One end of a sun tracker's tilt shaft floats here, so that heat can't jam its bearings. The part closes a 68 mm bore in a fork arm and seats on the arm's outer face, the datum, with four M4 on a 76 circle, 35° either side of straight up and straight down. It holds a 25 × 42 × 9 bearing whose inner face lies 3 inside the datum, pushed outward with 60 N by a wave washer (36.5 to 41.5 across, 1.5 high in use). A rotating flange, 50 across, ends 7 inside; from there to the bearing the shaft is 29 across. Outside, it carries two slotted switches, their beams at radius 34, 72° either side of straight down, each on two M2 screws 8 apart, in a line 6 from the beam toward straight down, and two 5 mm stop pegs at radius 36.5, 82° either side of straight up. A lug hits these 13.5 out with 6 N m. An arm turns 19 out. The bearing takes 200 N. Forty a year, under a cover.

Everything but the small holes is round about one axis, so I turn it from 6061 and bore the 42 seat in the same chucking as the 67.96 spigot. The seat starts 4.5 inside the datum, which leaves the washer its 1.5. A lip 1.5 thick, open to 36, holds the washer and clears the shaft. The spigot ends 6 inside, 1 short of the rotating flange. In a seat of 42.00, the bearing's own size, the ring wouldn't be sure to slide, and 50 °C of cooling closes the aluminium another 42 × 50 × 0.0000116 = 0.024 on it. So I bore the seat 42.025 to 42.050 (F7), drawn at the middle, 42.0375; even the tightest is then still just free in that cold.

Outside, a boss 52 across and 10 high carries the bearing over its full width, with a 5 mm wall. The flange is 84 across and 5 thick. The lug hits a peg with 6/0.0365 = 164 N, which presses the flange's hole to about 95 MPa, well within 6061. The peg holes are reamed 0.02 under size. The switches screw straight into drilled and tapped holes, with no bracket.

CAD program (CadQuery, mm):

```python
"""Idle carrier."""

import math
import cadquery as cq

CLEAR = {2: 2.3, 2.5: 2.9, 3: 3.4, 4: 4.5, 5: 5.5}
SLIP = 0.04  # a spigot is this much under its bore
LEAD = 0.5  # lead-in chamfer
TIGHT = 0.02  # a pin's hole is reamed this much under
SEAT_PLAY = 0.0375  # the floating bearing's seat is this much over it: the middle of F7, 0.025 to 0.050
ARM_PAD = 67
ARM_BORE = 68
EL_BEARING = (25, 42, 9)
TRUNNION_SHOULDER = 14
CARRIER_D, CARRIER_T, CARRIER_SPIGOT_H, CARRIER_BOSS_D, CARRIER_BOSS_H = 84, 5, 6, 52, 10
CARRIER_SCREW_R, CARRIER_SCREW_ANGLES = 38, (55, 125, 235, 305)
WAVE_BORE = 36
WAVE_H = 1.5
VANE_R = 34
LIMIT_SWITCH_ANGLE = 72
PEG_ANGLE = 82
PEG_R = 36.5
PEG_D = 5
SWITCH_HOLES = [(-4, 6), (4, 6)]
HEAD_W = 100


def polar(radius, angle):
    return radius * math.cos(math.radians(angle)), radius * math.sin(math.radians(angle))


def turn(angle):
    return cq.Location((0, 0, 0), (0, 0, 1), angle)


CARRIER_SCREWS = [polar(CARRIER_SCREW_R, angle) for angle in CARRIER_SCREW_ANGLES]
CARRIER_SEAT = HEAD_W / 2 + TRUNNION_SHOULDER - ARM_PAD  # the bearing's inner face, from the arm's pad
LIMIT_SWITCHES = [turn(270 + way * LIMIT_SWITCH_ANGLE) * cq.Location((VANE_R, 0, CARRIER_T)) * turn(90 + 90 * way) for way in (-1, 1)]
LIMIT_SWITCH_SCREWS = [(place * cq.Location((x, y, 0))).toTuple()[0][:2] for place in LIMIT_SWITCHES for x, y in SWITCH_HOLES]
PEGS = [polar(PEG_R, 90 + way * PEG_ANGLE) for way in (-1, 1)]


def carrier_blank():
    """The seat lets the bearing slide and leaves room for the wave washer."""
    seat, floor = EL_BEARING[1] + SEAT_PLAY, CARRIER_SEAT - WAVE_H
    flange = cq.Workplane("XY").circle(CARRIER_D / 2).extrude(CARRIER_T).faces(">Z").edges().chamfer(LEAD)
    spigot = cq.Workplane("XY").circle((ARM_BORE - SLIP) / 2).extrude(-CARRIER_SPIGOT_H).faces("<Z").edges().chamfer(LEAD)
    boss = cq.Workplane("XY").circle(CARRIER_BOSS_D / 2).extrude(CARRIER_BOSS_H)
    bore = cq.Workplane("XY", origin=(0, 0, -CARRIER_SPIGOT_H)).circle(WAVE_BORE / 2).extrude(CARRIER_SPIGOT_H + CARRIER_BOSS_H)
    pocket = cq.Workplane("XY", origin=(0, 0, floor)).circle(seat / 2).extrude(CARRIER_BOSS_H - floor)
    return (
        flange.union(spigot)
        .union(boss)
        .cut(bore)
        .cut(pocket)
        .faces(">Z")
        .edges()
        .chamfer(LEAD)
    )


carrier = carrier_blank()
for places, diameter in ((CARRIER_SCREWS, CLEAR[4]), (LIMIT_SWITCH_SCREWS, 2), (PEGS, PEG_D - TIGHT)):
    carrier = carrier.faces(">Z").workplane(origin=(0, 0, 0)).pushPoints(places).hole(diameter)

result = carrier
```
